A spacecraft's antenna panel unfolds by 180 degrees on two hinges. Design the half-hinge on the moving panel; four a year.

Datum: pin axis at the hinge's middle. x runs into the panel, y toward its front face, z along the pin.
- Panel: back at y = 3.5, front at y = 5.7. A notch 24.6 long reaches x = 4.5. Holes of 1.8 mm at x = 8.5, z = ±7.
- Other half-hinge: knuckles at |z| = 8.4 to 10.5. Opened, its stop face lies at x = 0.
- Pin: 2 mm, slipped in on a dry film of molybdenum disulphide, which keeps it from seizing in vacuum.
- Spring: 4.2 mm outside, 12.2 mm long with its arbor, centred on the pin. One leg presses on your part at y = 2.1.

Nothing may rise more than 1.4 mm above the panel's front. The spring gives 9 N mm folded and 2 N mm open. Each hinge stops about 0.017 J and carries 19 N at launch, then works in vacuum.

The panel is only 2.2 mm thick, so the hinge grips it by a flat plate on its front: 12 x 24 mm and 1 mm thick, within the 1.4 mm allowed. Countersunk M1.6 screws at the panel's holes keep it flush.

From the plate a 4.2 mm wide block passes through the notch toward the pin. Its face at x = 0 butts against the other half when the panel is open. That face starts 2.1 mm from the pin and ends at 6.7 mm, so the stop has a lever and needs no extra piece. The block's underside at 2.1 mm is the bed for the spring's leg.

Two knuckles at |z| = 6.2 to 8.3 leave 12.4 mm for the spring and 0.1 mm to the outer knuckles. Their wall round the 2.03 mm bore is only 0.8 mm, so I mill the part from 7075 and let the pin slip; a press fit could split them. Two blind 1.5 mm holes serve a jig.

The model, in CadQuery:

```python
"""Outer tongue."""

import math

import cadquery as cq

CLEARANCE = {1.6: 1.8, 2: 2.2, 2.5: 2.9, 3: 3.4}
SUNK_HEAD = {1.6: 3.2, 2: 4.48, 2.5: 5.6, 3: 6.72}
LEAD_IN = 0.3
RUN = 0.03
HEIGHT = 100
RAIL = 8.5
WALL_TOP = HEIGHT - RAIL
PLATE_T = 2.5
DECK_TOP = WALL_TOP + PLATE_T
HINGE_PIN, KNUCKLE_R, BED, HINGE_SPAN = 2, 1.85, 2.1, 21
TONGUE = (6.2, 8.3)
SKIN = 0.8
CORE = 0.6
SNUBBER = (10, 9, 1.6)
PANEL_T = 2 * SKIN + CORE
MIDDLE_Z = DECK_TOP + 2 * SNUBBER[2]
INNER_Z = MIDDLE_Z + PANEL_T + 2 * SNUBBER[2]
OUTER_Z = INNER_Z + PANEL_T + SNUBBER[2]
OUTER_OFFSET = (OUTER_Z - MIDDLE_Z - PANEL_T) / 2
FOLD_PLATE = (12, 24, 1)
FOLD_NOTCH = 4.2
FOLD_SCREW_X = 8.5
FOLD_SCREW_Z = 7
JIG_HOLE_X, JIG_HOLE = 2.4, (1.5, 1.5)  # two blind holes in each leaf, beside its screws

offset = OUTER_OFFSET
panel = PANEL_T
plate = FOLD_PLATE
notch = FOLD_NOTCH
knuckles = TONGUE

front = offset + panel
half = (
    cq.Workplane("XY", origin=(0, front, 0))
    .box(plate[0], plate[2], plate[1], centered=(False, False, True))
)
half = half.union(
    cq.Workplane("XY", origin=(0, BED, 0))
    .box(notch, front - BED, HINGE_SPAN, centered=(False, False, True))
)

diagonal = KNUCKLE_R * math.sqrt(0.5)
knuckle = (
    cq.Workplane("XY", origin=(0, 0, knuckles[0]))
    .moveTo(KNUCKLE_R, 0)
    .lineTo(KNUCKLE_R, BED)
    .lineTo(0, BED)
    .lineTo(0, KNUCKLE_R)
    .threePointArc((-diagonal, -diagonal), (KNUCKLE_R, 0))
    .close()
    .extrude(knuckles[1] - knuckles[0])
)
half = half.union(knuckle).union(knuckle.mirror("XY"))

pin = HINGE_PIN + RUN
half = (
    half.copyWorkplane(cq.Workplane("XY", origin=(0, 0, knuckles[1])))
    .pushPoints([(0, 0)])
    .cskHole(pin, pin + 2 * LEAD_IN, 90)
)

outside = cq.Workplane("ZX", origin=(0, front + plate[2], 0))
half = (
    half.copyWorkplane(outside)
    .pushPoints([(-FOLD_SCREW_Z, FOLD_SCREW_X), (FOLD_SCREW_Z, FOLD_SCREW_X)])
    .cskHole(CLEARANCE[1.6], SUNK_HEAD[1.6], 90)
)
half = (
    half.copyWorkplane(outside)
    .pushPoints([(-FOLD_SCREW_Z, JIG_HOLE_X), (FOLD_SCREW_Z, JIG_HOLE_X)])
    .hole(*JIG_HOLE)
)

result = half
```
